- A turntable is locked for transport by an M16 x 90 screw, which goes down through a thread in the table into a hole in the fixed ring seat. This part supports the screw on its way.
- Datum: underside of the table, z = 0. The table is steel, 25 thick. The seat's top face is at z = -48.
- The screw stands 274 mm from the slew axis.
- Gear teeth reach a radius of 255, and a skirt begins at 292.
- In use the part travels over screw heads that stand 3.3 mm above the seat.
- Sideways load in transport: about 4 kN at the seat's top.
- One per machine, 60 a year.

Without support the screw would be a 48 mm cantilever: 4,000 N x 48 mm on a 13.5 mm core is about 790 MPa, and a screw of the usual class 8.8 would stay bent. A sleeve that leaves only 6 mm free would bring that down to about 100 MPa, if the screw bore on it from the start.

So the boss is 42 mm long. Its end stays 2.7 mm above the screw heads that it passes in service, which is why it can't go closer to the seat.

The bore is 16.5 mm, close enough to guide the screw and loose enough not to need lining up with the table's thread to a hair. The outside is 30 mm: at a radius of 274 it clears the teeth by 4 mm and the skirt by about 3.

The bore's play has a price. A screw drawn tight in the table must bend 0.25 mm before it meets the boss's lower end, and that alone takes about 2.9 kN. At 4 kN it then sees about 550 MPa at the table's underside, not 100. A screw whose thread is at the thin end of its tolerance has 0.4 mm of play, bends only 0.35 and never touches, so the full 790 MPa stands. The lock screw must therefore be class 10.9, which yields at 940 MPa; class 8.8 yields at 640.

It's a slice of S235 round bar, sawn and drilled, then welded under the table and painted with it.

The part in FreeCAD (millimetres):

```python
"""Lock boss. It stands on its lower end: z = 0 here lies 42 below the table's underside, and z = 42 is the end welded to the table."""

import FreeCAD as App
import Part
from FreeCAD import Vector

LOCK_BOSS = (16.5, 30, 42)  # bore, outside diameter and length; it guides the lock screw to 6 above the ring seat


def disc(d, z0, z1):
    return Part.makeCylinder(d / 2, abs(z1 - z0), Vector(0, 0, min(z0, z1)))


def make_ring(bore, d, length):
    return disc(d, 0, length).cut(disc(bore, 0, length))


result = make_ring(*LOCK_BOSS)
Part.show(result)
```
